The forearm of a welding robot turns about its own length, and this part joins its bearings to the wrist. From the rear end face, two 85 mm bore bearings lie at 9 to 22 mm and 153 to 166 mm, with a seal for a 95 mm shaft at 168 to 180 mm. A nut holds the rear bearing from behind. A drive wheel with a 76 mm spigot, 18 mm long, is pressed into the rear end and keyed by a 5 mm radial pin at 3.5 mm. The wrist bolts to the front face at 593 mm with four M5 screws on an 86 mm circle, a 4 mm dowel and a 76 mm spigot. A 76 mm bearing carrier is pressed in behind it, 34 to 46 mm deep. A 15 mm drive shaft runs inside. The housing's front face, at 180 mm, has a calibration mark that a mark on the tube must face. With the joint at zero it lies on the side opposite the drive wheel's pin, and the joint turns 150° each way. Bending reaches about 200 N m at the front bearing and torque 45 N m. Build rate is 1,200 a year.

Every interface is round and on one axis, so the part is turned from seamless S355 tube. The front joint sets the section. An outside of 96 mm over a 76 mm seat leaves a ring 10 mm wide, and an M5 thread in its middle keeps 2.5 mm at each side.

The outside steps down toward the rear: 96, then 95 for the seal, then 85 for both bearings, then an M84 × 1 thread for the nut. Bearings, seal and nut all go on from behind. The bore is 75 mm between the two 76 mm seats, so only the ends need an accurate size.

Strength isn't critical. Where the wall is 5 mm thick, 200 N m gives about 8 MPa. The thinnest full ring of wall is at the M84 thread's relief, with 3.2 mm.

A slot 5 mm wide, open to the rear end, lets the drive wheel go in with its pin already fitted.

The calibration mark, at 186 mm, is drilled on the side opposite the slot, where it faces the housing's mark with the joint at zero. In line with the slot it would lie half a turn from the housing's mark, and the joint stops 30° short of bringing them together.

Bare S355 is too soft for the seal's seat. It has less than 200 HB, and a shaft seal's lip needs about 45 HRC, or 420 HB, or it wears a groove and leaks. So the seat is turned to 94.9 mm, hard-chromed with the rest of the tube masked, and plunge-ground to 95 mm. That leaves about 0.05 mm of chrome, which is harder than 60 HRC.

The part in build123d (millimetres):

```python
"""Arm tube. z = 0 is the rear end face, and the front is toward -z."""

import math
from build123d import *

def polar(r, angle, about=(0, 0)):
    return about[0] + r * math.cos(math.radians(angle)), about[1] + r * math.sin(math.radians(angle))


def ring(r, count, first=0):
    return [polar(r, first + 360 * k / count) for k in range(count)]


WRIST_X = -720
REAM = 0.15  # what a reamer takes off the drilled hole
LEAD = 0.5  # lead-in chamfer of seats and shaft ends
TIGHT = 0.02
K5 = 0.01
MARK_D = 2.5  # two drill marks face each other across every axis when it stands at its calibration angle
PITCHES = {3: 0.5, 4: 0.7, 5: 0.8, 6: 1, 8: 1.25, 10: 1.5, 12: 1.75}  # ISO 261
SEALS = {"Turning seal": (135, 160, 12), "Sleeve seal": (50, 62, 7), "Shoulder seal": (90, 110, 8), "Tube seal": (95, 115, 12),
         "Shaft seal": (15, 24, 5), "Pinion seal": (9, 13, 3), "Tilt seal": (35, 42, 4), "Flange seal": (18, 28, 4)}
NOSE_X = -180
FRONT_RACE = -166
TUBE_D = 96
TUBE_BORE = 75
TUBE_SEAT = 76
JOINT_X = 127
ROLL_PIN_X = -3.5
WRIST_SCREWS = ring(43, 4)
CUTS = []  # the machined features of the pieces, in the order in which they are drawn


def outline(circles, grow=0):
    """The closed line round circles (x, y, radius) that follow each other anticlockwise."""
    if len(circles) == 1:
        return Wire.make_circle(circles[0][2] + grow, Plane((*circles[0][:2], 0)))
    pairs = list(zip(circles, circles[1:] + circles[:1]))
    ways = [math.degrees(math.atan2(b[1] - a[1], b[0] - a[0]) - math.acos(max(-1, min(1, round((a[2] - b[2]) / math.dist(a[:2], b[:2]), 9))))) for a, b in pairs]
    edges = []
    for k, (a, b) in enumerate(pairs):
        turn = (ways[k] - ways[k - 1]) % 360
        arc = [polar(a[2] + grow, ways[k - 1] + turn * f, a) for f in (0, 0.5, 1)]
        edges.append(Edge.make_three_point_arc(*arc))
        if math.dist(arc[2], end := polar(b[2] + grow, ways[k], b)) > 1e-3:
            edges.append(Edge.make_line(arc[2], end))
    return Wire(edges)


def spun(plane, points, rounds=()):
    """A solid of revolution about the plane's normal from points (radius, height); rounds: (number of the point, radius)."""
    face = Face(Wire.make_polygon([(r, 0, z) for r, z in points]))
    for k, radius in rounds:
        face = face.fillet_2d(radius, [face.vertices().sort_by_distance((points[k][0], 0, points[k][1]))[0]])
    return plane * Solid.revolve(face, 360, Axis.Z)


def level(z, up=1):
    return Plane((0, 0, z), (1, 0, 0), (0, 0, up))


def across(x, out=1, z=0):
    """A face across x that looks toward out; its x is the piece's y."""
    return Plane((x, 0, z), (0, 1, 0), (out, 0, 0))


def stepped(steps, inside=False, sharp=0):
    """The points (radius, z) of steps (diameter, from, to), with a lead-in on every corner that stands out."""
    way, points = -1 if inside else 1, []
    for k, (d, z0, z1) in enumerate(steps):
        for z, near, along in ((z0, steps[k - 1][0] if k else None, 1), (z1, steps[k + 1][0] if k + 1 < len(steps) else None, -1)):
            rise = LEAD * 2 if near is None else way * (d - near) / 2
            c = min(rise if rise < 1 else LEAD, (z1 - z0) / 2.5) if rise > 0 and d != sharp else 0
            points += [(d / 2 - way * c, z), (d / 2, z + along * c)][::along] if c else [(d / 2, z)]
    return [p for k, p in enumerate(points) if not k or math.dist(p, points[k - 1]) > 1e-6]


def turned(outside, inside=(), sharp=0, ramp=0):
    """Revolves steps (diameter, from, to) about z, less the steps of a through bore; ramp: the length of a 30 degree lead-in for a seal's lip, at the lower end if negative."""
    outer = stepped(outside, sharp=sharp)
    if ramp:
        end = -1 if ramp > 0 else 0
        r, z = outside[end][0] / 2, outer[end][1]
        outer[end], outer[1 if ramp < 0 else -2] = (r - abs(ramp) * math.tan(math.radians(30)), z), (r, z - ramp)
    inner = stepped(inside, True) if inside else [(0, outer[0][1]), (0, outer[-1][1])]
    with BuildSketch(Plane.XZ) as section:
        Polygon(*outer, *inner[::-1], align=None)
    revolve(section.sketch, Axis.Z)
    CUTS.append(dict(kind="turned", outer=outer, inner=inner if inside else [], outside=outside, inside=inside))


def grooved(d, z0, z1, rim):
    add(spun(Plane.XY, [(d / 2, z0), (rim, z0), (rim, z1), (d / 2, z1)]), mode=Mode.SUBTRACT)
    CUTS.append(dict(kind="grooved", d=d, z0=z0, z1=z1))


def sunk(kind, plane, points, profile, over, **sizes):
    """Cuts a hole with the profile (radius, depth) at each point of a face; over: how far above the face the tool cuts too."""
    tool = spun(Plane.XY, [(0, over), (profile[0][0], over), *((r, -z) for r, z in profile), *([(0, -profile[-1][1])] if profile[-1][0] else [])])
    with Locations(plane), Locations(*points):
        add(tool, mode=Mode.SUBTRACT)
    CUTS.append(dict(kind=kind, plane=plane, points=list(points), over=over, **sizes))


def drilled(plane, points, d, depth, over=1):
    sunk("drilled", plane, points, [(d / 2, 0), (d / 2, depth), (0, depth + 0.18 * d)], over, d=d, depth=depth)


def tapped(plane, points, d, depth, pitch=None, over=1, through=False):
    """A thread at its major diameter; in a blind hole the core runs on below it."""
    pitch = pitch or PITCHES[d]
    core, deep = d - pitch, depth + (1 if through else 2 * pitch)
    rest = [] if through else [(core / 2, depth), (core / 2, deep), (0, deep + 0.18 * core)]
    sunk("tapped", plane, points, [(d / 2, 0), (d / 2, depth + through), *rest], over, d=d, depth=depth, pitch=pitch, deep=deep, through=through)


def reamed(plane, points, d, depth, over=1):
    """H7 to the depth, with a lead-in."""
    pilot = d - REAM
    sunk("reamed", plane, points, [(d / 2 + 0.3, 0), (d / 2, 0.3), (d / 2, depth), (pilot / 2, depth), (pilot / 2, depth + 1), (0, depth + 1 + 0.18 * pilot)], over, d=d, depth=depth)


def marked(plane, points, over=1):
    drilled(plane, points, MARK_D, 1, over)


def pocketed(plane, face, depth, tool, fit=False):
    """Mills the face's outline to the depth, with a cutter of diameter tool."""
    extrude(plane * face, depth, dir=-plane.z_dir, mode=Mode.SUBTRACT)
    CUTS.append(dict(kind="pocketed", plane=plane, face=face, depth=depth, tool=tool, fit=fit))


def plan(circles, *islands):
    return Face(outline(circles), [outline([island]) for island in islands])


front = WRIST_X + JOINT_X
with BuildPart() as tube:
    turned([(TUBE_D, front, NOSE_X - 2), (SEALS["Tube seal"][0], NOSE_X - 2, FRONT_RACE), (85 + K5, FRONT_RACE, -9), (84, -9, 0)],  # the seal's seat is hard-chromed and plunge-ground to this size
           [(TUBE_SEAT, front, front + 46), (TUBE_BORE, front + 46, -20), (TUBE_SEAT, -20, 0)])
    grooved(82.4, -9, -7, 43)  # relief of the M84 x 1 thread
    tapped(level(front, -1), WRIST_SCREWS, 5, 12)
    reamed(level(front, -1), [polar(43, 45)], 4, 7)
    marked(across(-TUBE_D / 2, -1, NOSE_X - 6), [(0, 0)])  # opposite the slot, to face the housing's mark
    pocketed(Plane((42.5, 0, 0), (0, 0, 1), (1, 0, 0)), plan([(x, 0, 2.5 + TIGHT) for x in (ROLL_PIN_X, 4)]), 5.5, 4, fit=True)  # for the roll wheel's pin

result = tube.part
```
